- A rock breaker's turret has a flat deck that turns on a slewing ring. This part hangs from the deck's edge and keeps stones and rain off the ring.
- Deck outline, from the slewing axis: an arc of 365 mm radius, with tangents to two tail corners 400 mm back and 120 mm to each side. A separate plate closes the tail.
- The ring below the deck is 666 mm across. Its race and grease nipple lie 36 mm under the deck.
- A stop dog is welded inside: 40° long, from 337 to 357 mm radius. In a stall it takes 97 kN along its path.
- Quantity: 60 a year.

The part follows the deck's outline, so one strip can do it. It is laser-cut from 8 mm S355 and rolled to 365 mm outside radius over about 268°. A straight end of some 200 mm on each side runs to a tail corner.

Its outer face is flush with the deck's edge. The 8 mm put its inner face at 357 mm radius, exactly on the dog's back, so the dog can be welded to it as well as to the deck. Away from the dog the ring keeps at least 24 mm of air.

At 65 mm high the strip reaches well below the race and the nipple. There are no holes or flanges: a strip with two straight ends and one radius needs only the rolls.

The part in CadQuery (millimetres):

```python
"""Skirt. Z is the slewing axis and the tail points to +X; z = 0 is at half the strip's height, so the deck's underside is at z = SKIRT_H / 2."""

import math
import cadquery as cq

DECK_R, DECK_TAIL, DECK_TAIL_HALF = 365, 400, 120
SKIRT_T, SKIRT_H = 8, 65


def polar(r, angle, centre=(0, 0)):
    return centre[0] + r * math.cos(math.radians(angle)), centre[1] + r * math.sin(math.radians(angle))


DECK_TANGENT = math.degrees(math.atan2(DECK_TAIL_HALF, DECK_TAIL) + math.acos(DECK_R / math.hypot(DECK_TAIL, DECK_TAIL_HALF)))
SKIRT_R = DECK_R - SKIRT_T  # inside radius

skirt = (
    cq.Workplane("XY")
    .workplane(offset=-SKIRT_H / 2)
    .moveTo(DECK_TAIL, DECK_TAIL_HALF)
    .lineTo(*polar(DECK_R, DECK_TANGENT))
    .threePointArc((-DECK_R, 0), polar(DECK_R, -DECK_TANGENT))
    .lineTo(DECK_TAIL, -DECK_TAIL_HALF)
    .lineTo(*polar(-SKIRT_T, -DECK_TANGENT, (DECK_TAIL, -DECK_TAIL_HALF)))
    .lineTo(*polar(SKIRT_R, -DECK_TANGENT))
    .threePointArc((-SKIRT_R, 0), polar(SKIRT_R, DECK_TANGENT))
    .lineTo(*polar(-SKIRT_T, DECK_TANGENT, (DECK_TAIL, DECK_TAIL_HALF)))
    .close()
    .extrude(SKIRT_H)
)

result = skirt
```
